- Job: the seat under the upright spring that holds a hinged basketball rim level.
- Datum: the front face of a vertical steel plate, 90 mm wide, that carries this piece, at the height of the seat.
- Spring guide: its axis 35 mm in front of the plate. A collar of 15.5 mm lies on the seat, and a spigot of 7.5 mm, 2.5 mm long, goes down into it.
- An M5 screw runs through the guide, with a 10 mm washer and a lock nut below the seat.
- One of the plate's own screws has its head, 8.5 mm across and 5 mm high, in the middle, 16 mm below the seat. A key must reach it.
- Load: 336 N down with the rim level, 565 N when it has dipped fully.
- Indoors. One a year.

The worst load is 565 N at 35 mm, or 19.8 N m at the weld. A flat 3 mm strip 44 mm wide would reach 300 MPa there and yield. With its sides folded down as lips, 22 mm deep at the plate, the same sheet sees about 28 MPa.

So it is a channel of 3 mm S235, laser cut and bent, open below. The opening also gives access to the spring's nut and to the screw head under the seat.

The moment falls toward the tip, so the shelf tapers from 44 to 28 mm in width and the lips from 22 to 14 mm. It is 45 mm long, 10 mm beyond the spring's axis, so the collar rests wholly on steel. At that point the flat between the bends is still almost 20 mm wide.

A 7.7 mm hole takes the spigot with 0.2 mm of play.

Lips that end square to the taper would stand off the plate, by 0.5 mm at their inner faces and 1 mm at their outer ones. So the bends and lips run on to the plate and end flush with the flat. The laser cuts square through the sheet, so a file takes the last 0.5 mm off the lips' inner edges. The weld must run down both lips, since the flat alone would yield.

CAD program (build123d, mm):

```python
"""Spring shelf. A tapered channel that stands out from the rim plate and seats the spring."""

import math
from build123d import *

SHEET = 1.5
NOSE_END = 319
RIM_SHEET = 3  # gauge
RIM_BEND = 2 * RIM_SHEET
SHELF_REACH = 45
SHELF_HALVES = (22, 14)
SHELF_LIPS = (22, 14)
SPRING_X = 357
SEAT_HOLE = 7.7


def outline(*corners, mode=Mode.ADD):
    """A polygon through the corners, in either order."""
    area = sum(a[0] * b[1] - b[0] * a[1] for a, b in zip(corners, corners[1:] + corners[:1]))
    return Polygon(*(corners if area > 0 else corners[::-1]), align=None, mode=mode)


def fold(face, a, b, angle=90, t=SHEET):
    """Adds a bend to the plate that stands on the face, right of the edge a to b; positive is toward the face's normal.
    Returns the plane of the flange, with x along the edge from a, and y away from the bend."""
    start, end = face.from_local_coords(a), face.from_local_coords(b)
    edge = Plane(start, x_dir=(end - start).normalized(), z_dir=face.z_dir)
    centre = 2 * t if angle > 0 else -t
    section = Face(Wire.make_polygon([start, end, end + face.z_dir * t, start + face.z_dir * t]))
    revolve(section, Axis(start + face.z_dir * centre, edge.x_dir * math.copysign(1, angle)), abs(angle))
    return Plane(edge.location * Pos(0, 0, centre) * Rot(angle, 0, 0) * Pos(0, 0, -centre))


top = Plane((0, 0, 0), x_dir=(0, 1, 0), z_dir=(0, 0, -1))
root, tip = (half - RIM_BEND for half in SHELF_HALVES)
deep, shallow = (lip - RIM_BEND for lip in SHELF_LIPS)
taper = (root - tip) / SHELF_REACH
behind = RIM_BEND * taper  # the sides start so far behind the plate's face that their outer edges reach it too
root += behind * taper
length = math.hypot(root - tip, SHELF_REACH + behind)
with BuildPart() as shelf:
    with BuildSketch(top):
        outline((-root, -behind), (root, -behind), (tip, SHELF_REACH), (-tip, SHELF_REACH))
        with Locations((0, SPRING_X - NOSE_END - RIM_SHEET)):
            Circle(SEAT_HOLE / 2, mode=Mode.SUBTRACT)
    extrude(amount=RIM_SHEET)
    for a, b, first, last in (((-root, -behind), (-tip, SHELF_REACH), deep, shallow), ((tip, SHELF_REACH), (root, -behind), shallow, deep)):
        with BuildSketch(fold(top, a, b, t=RIM_SHEET)):
            outline((0, 0), (length, 0), (length, last), (0, first))
        extrude(amount=RIM_SHEET)
    split(bisect_by=Plane.YZ)  # flat, bends and lips end on the plate's face

result = shelf.part
```
